This is the moving half of a hinge. Three hinges carry a 17 kg door on a cleanroom chamber.

Datum: the pin's axis, at the hinge's mid-height.
- The pin is 5 mm in diameter and fixed in the other half. This half must turn freely on it.
- The fixed half has three knuckles, each 9.76 mm long, centred at 0 and ±20.12 mm along the pin. This half fills the two spaces between them, with 0.3 mm of play at each face.
- The door's front face lies 2.65 mm from the pin's axis. Two M5 screws enter it 25 mm from the axis, at ±12.5 mm.
- The top hinge is pulled sideways with 100 N. One hinge may carry the full 167 N weight.
- The door turns up to 240°.
- Alcohol wipes; no paint that could rub off.

Annual quantity: 1,200.

I cut the leaf from 2.5 mm stainless 304 and curl its two knuckles round the pin. Bare stainless stands the wiping and has no coating to wear in the joint. It is tumbled and passivated.

The curl has an inside radius of 2.65 mm. That gives 0.3 mm of play on the 5 mm pin, and it stays above one sheet thickness, so the bend doesn't crack. The flat part runs tangent to the curl and lies directly on the door's face.

Each knuckle is 9.76 mm long and centred 10.06 mm from mid-height, which leaves the 0.3 mm of play asked for at each face. A 100 N pull tries to unroll the curls. It causes about 19 MPa (100 x 3.9 over two strips 9.76 x 2.5 mm), well within the steel's strength.

The plate is 50 mm tall and ends 10 mm beyond the screws, with 5.5 mm clearance holes and 1.5 mm rounded corners.

The model, in OpenSCAD:

```openscad
// Door leaf.

$fn = 96;

SIZE = 914;
HALF = SIZE / 2;
CORE_LEFT = -437;
HINGE_L = 50;
HINGE_SCREWS = [-12.5, 12.5];
LEAF = 2.5;
PIN_D = 5;
KNUCKLE_PLAY = 0.3;
KNUCKLE = (HINGE_L + KNUCKLE_PLAY) / 5;
WALL_CURL = PIN_D / 2;
DOOR_CURL = (PIN_D + KNUCKLE_PLAY) / 2;
AXIS_X = -HALF - LEAF - WALL_CURL;
DOOR_REACH = CORE_LEFT - AXIS_X;
LEAF_EDGE = 10;
CLEAR = 5.5;
CORNER_R = 1.5;

curl = DOOR_CURL;
reach = DOOR_REACH;
knuckles = 2;
outer = curl + LEAF;
eps = 0.01;

function arc(r, start, sweep) =
    let (n = ceil(abs(sweep) * $fn / 360))
    [for (i = [0:n]) let (a = start + sweep * i / n) r * [cos(a), sin(a)]];

// Three quarters of a ring around the pin, running out into a flat tongue
module bend() {
    tongue = outer + 1 + eps;
    polygon(concat(
        arc(outer, 0, 270),
        [[tongue, -outer], [tongue, -curl]],
        arc(curl, 270, -270)
    ));
}

module knuckle() {
    rotate([90, 0, 0])
        linear_extrude(KNUCKLE - KNUCKLE_PLAY, center = true)
            bend();
}

module plate() {
    left = outer + 1;
    right = reach + LEAF_EDGE;
    linear_extrude(LEAF)
        difference() {
            hull() {
                translate([left, -HINGE_L / 2])
                    square([right - CORNER_R - left, HINGE_L]);
                for (side = [-1, 1])
                    translate([right - CORNER_R, side * (HINGE_L / 2 - CORNER_R)])
                        circle(CORNER_R);
            }
            for (y = HINGE_SCREWS)
                translate([reach, y])
                    circle(d = CLEAR);
        }
}

union() {
    for (i = [0:knuckles - 1])
        translate([0, -(2 * i + 1 - knuckles) * KNUCKLE, 0])
            knuckle();
    translate([0, 0, -outer])
        plate();
}
```
